Design the gas nozzle for a robot's arc welding torch: 350 A at 35% duty, with 20 l/min of shielding gas. It leads the gas to the arc and takes the heat and spatter there. All distances count from the shoulder of the insulator that carries it, toward the work.

- The insulator has a 17.08 mm cylinder, 26 mm long, beyond a shoulder 19 mm across. It stands 500 °C.
- Gas enters round a 10 mm stem, 34 and 41 mm from the shoulder.
- The contact tip ends at 84 mm. It should sit 3 to 6 mm inside the gas cover.
- The work lies at about 102 mm.
- Keep the outside under 24 mm, so that the torch gets into corners.
- Spatter must knock off easily.
- Quantity: 300 a year.

Heat decides the material. Copper carries it away from the rim fastest, and nickel plating gives spatter less to stick to. The shape is a plain tube, so it is turned from copper tube.

The 17 mm bore is 0.08 mm tight on the insulator and overlaps it by 26 mm; the nozzle is then crimped there. The same bore runs straight through, leaving 3.5 mm round the stem for the gas. At the mouth, 20 l/min over 227 mm² is about 1.5 m/s, a gentle flow for a shield.

A 1.5 mm wall makes the outside 20 mm, well inside the limit for corners. The length is 88 mm, which sets the contact tip back 4 mm and leaves about 14 mm to the work. The outer front edge has a 0.5 mm chamfer. There are no steps or grooves where spatter could build up.

The part in FreeCAD (millimetres):

```python
"""Nozzle. The insulator's shoulder lies at z = -2 and the work toward -z, so the mouth at z = -90 is 88 mm from the shoulder."""

import FreeCAD as App
import Part
from FreeCAD import Vector

LEAD = 0.5  # chamfer of the outer front edge
NOZZLE_D, NOZZLE_L, NOZZLE_BORE = 20, 90, 17

NOZZLE = [(NOZZLE_BORE / 2, -NOZZLE_L), (NOZZLE_D / 2 - LEAD, -NOZZLE_L), (NOZZLE_D / 2, LEAD - NOZZLE_L), (NOZZLE_D / 2, -2), (NOZZLE_BORE / 2, -2)]

points = [Vector(x, 0, z) for x, z in NOZZLE]
profile = Part.Face(Part.makePolygon(points + points[:1]))

result = profile.revolve(Vector(0, 0, 0), Vector(0, 0, 1), 360)
Part.show(result)
```
